We need a screw that turns motor rotation into the 100 mm stroke of a slide table: 200 mm/s at 2,400 rpm, 55 N working and 83 N at stall, where the torque is 0.12 N m.

Datum: the face against the first bearing is z = 0, with the pulley end positive.

- Two bearings, bore 6 mm, fill z = 0 to 12.1; their inner rings are 10.2 mm across. An M6 × 0.75 lock nut, 3 mm thick, follows.
- A pulley, bore 5.02 mm, sits from z = 18.4 to 31.4, with two set screws at right angles.
- The bronze nut is 19 mm long and screws into a rod of 11 mm bore, which surrounds the screw. Retracted, it lies from z = -23 to -4 and must be stopped after 1 mm more.
- A separate stop, fixed by an M3 screw, goes on the free end and meets the nut 1 mm beyond full stroke.

The shop cannot roll threads. Quantity: 3,000 a year.

200 mm/s at 40 turns a second fixes the lead at 5 mm. With two starts the thread pitch is 2.5 mm, which an 8 mm screw with a 5.8 mm core can carry. At a friction of 0.15 the efficiency is about 55%. Torsion is no issue: 0.12 N m gives about 5 MPa of shear in the 5 mm pulley seat, and little more at its flat.

420 stainless is turned from bar, its 30 degree stub trapezoid cut with a form tool, then hardened to 50 HRC. The journal is ground and the thread polished to spare the bronze. A 7.5 mm relief lets the tool run out before the collar.

The 12 mm collar stops the nut on a flat face, so the threads cannot jam. Its other side steps down to 8.5 mm and touches only the bearing's inner ring.

The thread ends at z = -124: collar, nut, stroke and 1 mm at each end. A 5 mm spigot and an M3 thread there take the end stop. The pulley seat has a flat for one set screw.

The model, in build123d:

```python
"""Lead screw."""

import math
from build123d import *

STROKE, OVERTRAVEL = 100, 1
PITCH = {2: 0.4, 2.5: 0.45, 3: 0.5, 4: 0.7, 5: 0.8, 6: 1}  # ISO 261 coarse threads
EDGE = 0.3  # broken edges and lead-ins
BODY_X = 13
BODY_L = 181
BODY_END = BODY_X + BODY_L
SCREW_D, SCREW_CORE, LEAD, STARTS, FLANK = 8, 5.8, 5, 2, 30
NUT_BORE = 6.3
BACKLASH = 0.1
FLANK_D = (NUT_BORE + SCREW_D) / 2
GROOVE_W = (LEAD / STARTS + BACKLASH) / 2
GROOVE_TIP = GROOVE_W - (FLANK_D - SCREW_CORE) * math.tan(math.radians(FLANK / 2))
BEARING_ID = 6
BEARING_W = 6
STOPPER_L = 7.5
BEARING_SEAT = STOPPER_L + 2 * BEARING_W
SHOULDER_X = BODY_END - BEARING_SEAT
COLLAR_L = 3
RELIEF_L = 7.5
NUT_L = 19
COLLAR_D, ABUTMENT = 12, (8.5, 0.5)  # the collar stops the nut on its solid face; its step bears on the inner ring
THREAD_END = -(COLLAR_L + NUT_L + STROKE + 2 * OVERTRAVEL)  # from the shoulder
TIP_D, TIP_L, TIP_TAP = 5, 3, (3, 7.5, 9)
SHAFT_D = 5
SHAFT_FLAT = 2
BELT_X = 201.4
PULLEY_FACE = 7
HUB_L = 5
PULLEY_FLANGE_T = 1
PULLEY_L = HUB_L + PULLEY_FACE + PULLEY_FLANGE_T
PULLEY_X = BELT_X - PULLEY_FACE / 2 - HUB_L
SHAFT_START, FLAT_START = PULLEY_X - SHOULDER_X, 0.6


def outline(points):
    """A face through (u, v) corners; a third number rounds that corner."""
    clockwise = sum(a[0] * b[1] - a[1] * b[0] for a, b in zip(points, points[1:] + points[:1])) < 0
    with BuildSketch() as face:
        Polygon(*[p[:2] for p in (points[::-1] if clockwise else points)], align=None)
        for u, v, radius in (p for p in points if len(p) == 3):
            fillet(face.vertices().sort_by_distance((u, v, 0))[0], radius)
    return face.sketch


def turned(profile):
    """A solid of revolution from (radius, z) corners."""
    with BuildPart() as solid:
        revolve(Plane.XZ * outline(profile), Axis.Z)
    return solid.part


def tapped(d, depth, drilled):
    """The room of a countersunk blind thread, down from z = 0."""
    core = (d - PITCH[d]) / 2
    return turned([(0, 0), (d / 2 + 0.2, 0), (d / 2, -0.2), (d / 2, -depth), (core, -depth), (core, -drilled), (0, -drilled - core * math.tan(math.radians(20)))])


def thread_grooves(root_d, open_d, start, turns):
    """The grooves of the right-hand feed thread, one solid a turn; the first is centred on z = start at +x."""
    mouth = GROOVE_TIP + abs(open_d - root_d) * math.tan(math.radians(FLANK / 2))
    section = Plane.XZ * outline([(root_d / 2, -GROOVE_TIP / 2), (open_d / 2, -mouth / 2), (open_d / 2, mouth / 2), (root_d / 2, GROOVE_TIP / 2)])
    turn = Solid.sweep(section.face(), Wire([Edge.make_helix(LEAD, LEAD, FLANK_D / 2)]), is_frenet=True)
    return [Pos(Z=start + k * LEAD) * Rot(Z=360 * n / STARTS) * turn for k in range(turns) for n in range(STARTS)]


r, core, journal, shaft, tip = SCREW_D / 2, SCREW_CORE / 2 - 0.1, BEARING_ID / 2, SHAFT_D / 2, THREAD_END - TIP_L
end, relief, collar, abutment, step = SHAFT_START + PULLEY_L, -COLLAR_L - RELIEF_L, COLLAR_D / 2, ABUTMENT[0] / 2, ABUTMENT[1]
with BuildPart() as screw:  # z = 0 is the bearing shoulder
    add(turned([(0, tip), (TIP_D / 2 - 0.2, tip), (TIP_D / 2, tip + 0.2), (TIP_D / 2, THREAD_END), (r, THREAD_END), (r, relief), (0, relief)]))
    add(thread_grooves(SCREW_CORE, SCREW_D + 0.6, THREAD_END - LEAD, math.ceil((relief - THREAD_END) / LEAD) + 2), mode=Mode.SUBTRACT, clean=False)
    add(turned([(0, relief), (core, relief), (core, -COLLAR_L), (collar, -COLLAR_L), (collar, -step), (abutment, -step), (abutment, 0), (journal, 0), (journal, SHAFT_START + shaft - journal),
                (shaft, SHAFT_START), (shaft, end - EDGE), (shaft - EDGE, end), (0, end)]), clean=False)
    with Locations((SHAFT_FLAT, 0, SHAFT_START + FLAT_START)):
        Box(2, SHAFT_D, PULLEY_L, align=(Align.MIN, Align.CENTER, Align.MIN), mode=Mode.SUBTRACT)
    with Locations(Pos(Z=tip) * Rot(X=180)):
        add(tapped(*TIP_TAP), mode=Mode.SUBTRACT)

result = screw.part
```
